- Joins the two ends of an open toothed belt and holds them against a flat block that moves with a carriage.
- Belt: 15 wide, 3 mm pitch, teeth 1.15 high. The ends meet at this part's middle, teeth toward it.
- Block, behind the belt: M3 threads at ±11 along the belt and ±10 across it, from the belt's middle.
- Pull: 195 N, which either end may have to take alone.
- Room across the belt: 13.5 to a fixed bed on one side, 14.5 to the carriage on the other. The teeth of the belt's return run are 17 away.
- 1,200 a year, four to a robot.

Friction alone would let a belt creep, so the plate has a groove for each tooth. It is milled from 6061, since the grooves must keep the belt's 3 mm pitch.

Ten grooves give each end five teeth: 195 / 5 = 39 N a tooth, or 2.3 N/mm² on a flank of 15 × 1.15 mm. The grooves are 2.5 wide and 1.3 deep, so the teeth don't bottom. They run the plate's full height, which lets a cutter pass straight through.

The plate is 4 mm thick, with 2.7 left under the grooves. It is 31 long to hold the ten teeth, and 25.6 high, which takes the screws outside the belt and stays 0.7 off the bed. Plain 3.4 mm holes take the four M3 screws.

CAD program (CadQuery, mm):

```python
"""Belt grip."""

import cadquery as cq

SIDES = (-1, 1)
CLEARANCE = {3: 3.4, 4: 4.5, 5: 5.5, 6: 6.6, 8: 9}
BELT_PITCH = 3
BELT_H = 13.5
CLAMP_L = 31
CLAMP_FOOT = 0.7
GRIP_T = 4
GRIP_SCREW_X = 11
GRIP_GROOVE = 2.5
GRIP_SCREWS_H = (BELT_H - 10, BELT_H + 10)

GRIP_HALF, GRIP_DEPTH = BELT_H - CLAMP_FOOT, 1.3
GRIP_GROOVES_X = [(k + 0.5) * BELT_PITCH for k in range(-5, 5)]


def make_belt_grip():
    grooves = (
        cq.Workplane("XZ")
        .pushPoints([(x, 0) for x in GRIP_GROOVES_X])
        .slot2D(2 * GRIP_DEPTH, GRIP_GROOVE, 90)
        .extrude(GRIP_HALF, both=True)
    )
    return (
        cq.Workplane("XY", origin=(0, 0, -GRIP_T))
        .box(CLAMP_L, 2 * GRIP_HALF, GRIP_T, centered=(True, True, False))
        .faces(">Z")
        .workplane(origin=(0, 0, 0))
        .pushPoints([(side * GRIP_SCREW_X, z - BELT_H) for side in SIDES for z in GRIP_SCREWS_H])
        .hole(CLEARANCE[3])
        .cut(grooves)
    )


result = make_belt_grip()
```
